Each of three 10 mm axles in a prosthetic knee needs both ends closed so that the pieces on it cannot slide off, which makes 3,600 caps a year. The axle's end face is the datum: it has an M5 hole, plain for the first 1.5 mm and threaded to 10.5 mm deep, and lies in a round recess of 16.5 mm whose rim stands 0.8 to 1 mm outside it, while clothing allows 2 mm beyond that rim. On two axles the recess is in the swinging links, and its floor, or the loose shim on it, lies 0.05 mm below the end face; on the third it is in the fixed frame, and its floor is flush with the end face. A cap may have to hold 620 N sideways in a proof test, must leave the swinging piece free to turn, and meets sweat, rain and constant small shocks.

The cap has to seat on the axle and not on the link, or tightening it would bind the joint. So it is a flat-headed screw whose underside lands on the axle's end. The 16 mm head overlaps the link or the frame all round and still clears the 16.5 mm recess. At 2.2 mm thick it stands at most 1.4 mm proud.

The M5 shank is 9 mm long, which uses the thread without touching its end. A 3 mm hexagon socket is broached into the head, and its chip room reaches 0.5 mm into the shank. The ring left there is 12.6 mm², so 620 N gives 49 N/mm².

I turn it from stainless 420 bar, which stands sweat and does not round out under the key. The rim has a 0.6 mm chamfer, so cloth does not catch. Thread locker holds it against the shocks.

The model, in FreeCAD:

```python
"""Axle cap."""

import math
import FreeCAD as App
import Part
from FreeCAD import Vector

HEAD_CHAMFER, CHIP_ROOM = 0.6, 0.5        # of screw heads; under broached sockets
CAP_D = 16
CAP_H = 2.2
CAP_THREAD = 5
CAP_L = 9
CAP_KEY = 3
CAP_KEY_L = 2.2


def turned(*points):
    """Solid of revolution about z through (diameter, z)."""
    profile = [Vector(d / 2, 0, z) for d, z in points]
    face = Part.Face(Part.makePolygon(profile + profile[:1]))
    return face.revolve(Vector(0, 0, 0), Vector(0, 0, 1), 360)


def key_socket(top, across, depth):
    """Room of a broached hexagon socket that opens upward, with its chip room."""
    r = across / math.sqrt(3)
    corners = [Vector(r * math.cos(math.radians(60 * k)), r * math.sin(math.radians(60 * k)), top) for k in range(6)]
    prism = Part.Face(Part.makePolygon(corners + corners[:1])).extrude(Vector(0, 0, -depth))
    room = Part.makeCylinder(across / 2, depth + CHIP_ROOM, Vector(0, 0, top - depth - CHIP_ROOM))
    return prism.fuse(room).removeSplitter()


d = CAP_THREAD
cap = turned((0, -CAP_L), (d - 1.2, -CAP_L), (d, 0.6 - CAP_L), (d, 0), (CAP_D, 0), (CAP_D, CAP_H - HEAD_CHAMFER), (CAP_D - 2 * HEAD_CHAMFER, CAP_H), (0, CAP_H))
cap = cap.cut(key_socket(CAP_H, CAP_KEY, CAP_KEY_L)).removeSplitter()

result = cap
Part.show(result)
```
